The kart's left rear axle bearing sits in an upright plastic mount, 11.8 mm long and 2.5 mm thick, pushed up through a slot in the floor. Your piece closes its inboard face. It must also pull the mount upward, so that the flange under the floor clamps.

Datum: the axle's centre on that face. The floor's top is 5.1 mm below. Two M1.6 screws come through from outboard, 4.5 mm ahead and behind, and reach 2.3 mm past the face. The mount has two pockets with 30° flanks, 1.8 × 1.4 mm and 0.6 mm deep, 4.44 mm below the axle and 2.3 mm ahead and behind.

The bearing's outer ring is 5 mm outside and 4.2 mm inside, and a side knock can push it at you with 15 N. The radiator's bracket, under 5 g in all, bolts on inboard with an M1.6 screw 7.8 mm ahead and 3.1 mm up. Gear teeth pass 2.4 mm inboard of the face. 200 a year.

Three jobs go into one flat PLA plate, 1.8 mm thick, which leaves 0.6 mm to the gear. It stands on the floor and matches the mount's length.

The lift comes from two tapered pads, 1.6 × 1.2 mm and 0.4 mm high, set slightly higher than the pockets. Only their upper flanks touch, so tightening the screws wedges the mount up until its flange grips. I print the plate flat with the pads on top, in 0.1 mm layers, because those flanks do the work.

The screws thread here, in 1.3 mm holes. Two threads 1.8 mm deep share 15 N easily.

A 4.2 mm bore covers the bearing's outer ring and leaves the turning inner ring free. A short arm runs forward and up to a 3.2 mm eye for the radiator. Its hole is 1.8 mm, so that screw passes through and pulls the bracket tight.

The part in FreeCAD (millimetres):

```python
"""Left retainer. It takes the two screws' threads, and its eye carries the radiator mount."""

import math
import FreeCAD as App
import Part
from FreeCAD import Vector

WHEELBASE = 69
WHEEL_D = 19.4                      # over the O-rings
AXLE_Z = WHEEL_D / 2
PILOT_D, CLEAR_D, EYE_D = 1.3, 1.8, 3.4
FLOOR_Z = 3
BEAM_H = 1.6
BEAM_TOP = FLOOR_Z + BEAM_H
MOUNT_L = 11.8
MOUNT_TOP = 13.1
INNER_RETAINER_T = 1.8
MOUNT_SCREW_Y = 4.5
RETAINER_BORE = 4.2
WEDGE_AT, WEDGE_SIZE, WEDGE_TAPER = (2.3, 5.4), (1.6, 1.2, 0.4), 30     # two on each retainer
RADIATOR_ROOT = (61.2, 12.8)
SIDES = (1, -1)                     # behind the axle, ahead of it


def strip(a, b, width, thickness):
    """A round-ended bar from a to b."""
    along = (b - a).normalize() * (width / 2)
    side = Vector(along.y, -along.x, 0)
    outline = Part.Wire([
        Part.LineSegment(a + side, b + side).toShape(),
        Part.Arc(b + side, b + along, b - side).toShape(),
        Part.LineSegment(b - side, a - side).toShape(),
        Part.Arc(a - side, a - along, a + side).toShape(),
    ])
    return Part.Face(outline).extrude(Vector(0, 0, thickness))


def block(length, bottom, top, radius, thickness):
    """An upright slab with rounded top corners, about the rear axle."""
    slab = Part.makeBox(length, top - bottom, thickness,
                        Vector(-length / 2, bottom - AXLE_Z, -thickness))
    corners = [e for e in slab.Edges
               if e.BoundBox.ZLength > thickness / 2 and e.CenterOfMass.y > 0]
    return slab.makeFillet(radius, corners)


MOUNT_SCREWS = [(s * MOUNT_SCREW_Y, 0) for s in SIDES]
WEDGES = [(s * WEDGE_AT[0], WEDGE_AT[1] - AXLE_Z) for s in SIDES]


def rectangle(u, v, length, width, z):
    """A rectangular wire about (u, v), at height z."""
    x, y = length / 2, width / 2
    return Part.makePolygon([Vector(u - x, v - y, z), Vector(u + x, v - y, z),
                             Vector(u + x, v + y, z), Vector(u - x, v + y, z),
                             Vector(u - x, v - y, z)])


def wedges():
    """Two tapered pads on the plane z = 0."""
    length, width, height = WEDGE_SIZE
    inset = 2 * height * math.tan(math.radians(WEDGE_TAPER))
    return [Part.makeLoft([rectangle(u, v, length, width, 0),
                           rectangle(u, v, length - inset, width - inset, height)], True, True)
            for u, v in WEDGES]


thickness = INNER_RETAINER_T
hole_d = PILOT_D
arm = RADIATOR_ROOT

eye = Vector(arm[0] - WHEELBASE, arm[1] - AXLE_Z, -thickness)
root = Vector(math.copysign(MOUNT_SCREW_Y, eye.x), 1, -thickness)

part = block(MOUNT_L, BEAM_TOP, MOUNT_TOP, 1.2, thickness)
part = part.fuse(strip(root, eye, EYE_D - 0.2, thickness)).removeSplitter()

holes = [(eye.x, eye.y, CLEAR_D), (0, 0, RETAINER_BORE)]
holes += [(x, y, hole_d) for x, y in MOUNT_SCREWS]
for x, y, d in holes:
    part = part.cut(Part.makeCylinder(d / 2, thickness + 2, Vector(x, y, -thickness - 1)))

result = part.multiFuse(wedges()).removeSplitter()
Part.show(result)
```
